The arm of a spraying drone is locked by a hand lever whose hook closes over this fixed catch. The hook is 6.35 mm thick, has a mouth 11.04 mm wide and runs 0.65 mm above the lug on which the catch stands. An M6 button-head screw, 10.5 mm across its head, rises from that lug and must not clamp the hook. The lever pulls sideways with up to about 700 N. Tolerances and wear change the lock's grip, so a fitter must be able to shift the catch's working surface by 1.4 mm in all with a hex key and a pair of pliers, without spare parts. Expect mud and pesticide. The yearly need is 4,000.

Shims or a slotted hole could set the grip, but a round catch with its hole off centre does it in one piece. The hole lies 0.8 mm off the axis, so half a turn moves the working surface by 1.6 mm, a little more than asked.

The outside is 11 mm, a close running fit in the hook. The length is 7.6 mm: 0.65 mm under the hook, 6.35 mm for the hook itself, and 0.6 mm free below the screw's head. The screw therefore clamps the catch and never the lever.

At 700 N the pressure on the hook is 700 / (11 x 6.35) = 10 MPa. The pull tries to turn the catch with 700 N x 0.8 mm = 0.56 N m, which the tightened screw holds by friction.

Stainless 303 resists the chemicals and turns easily. The 6.2 mm hole is drilled afterwards in a jig.

CAD program (FreeCAD, mm):

```python
"""Lock catch."""

import FreeCAD as App
import Part
from FreeCAD import Vector

CATCH_D = 11
CATCH_L = 7.6
CATCH_THROW = 0.8
edge = 0.4
bore = 6.2

catch = Part.makeCylinder(CATCH_D / 2, CATCH_L)
rims = [e for e in catch.Edges if isinstance(e.Curve, Part.Circle)]
catch = catch.makeChamfer(edge, rims)
catch = catch.cut(Part.makeCylinder(bore / 2, CATCH_L + 2, Vector(0, -CATCH_THROW, -1)))

result = catch
Part.show(result)
```
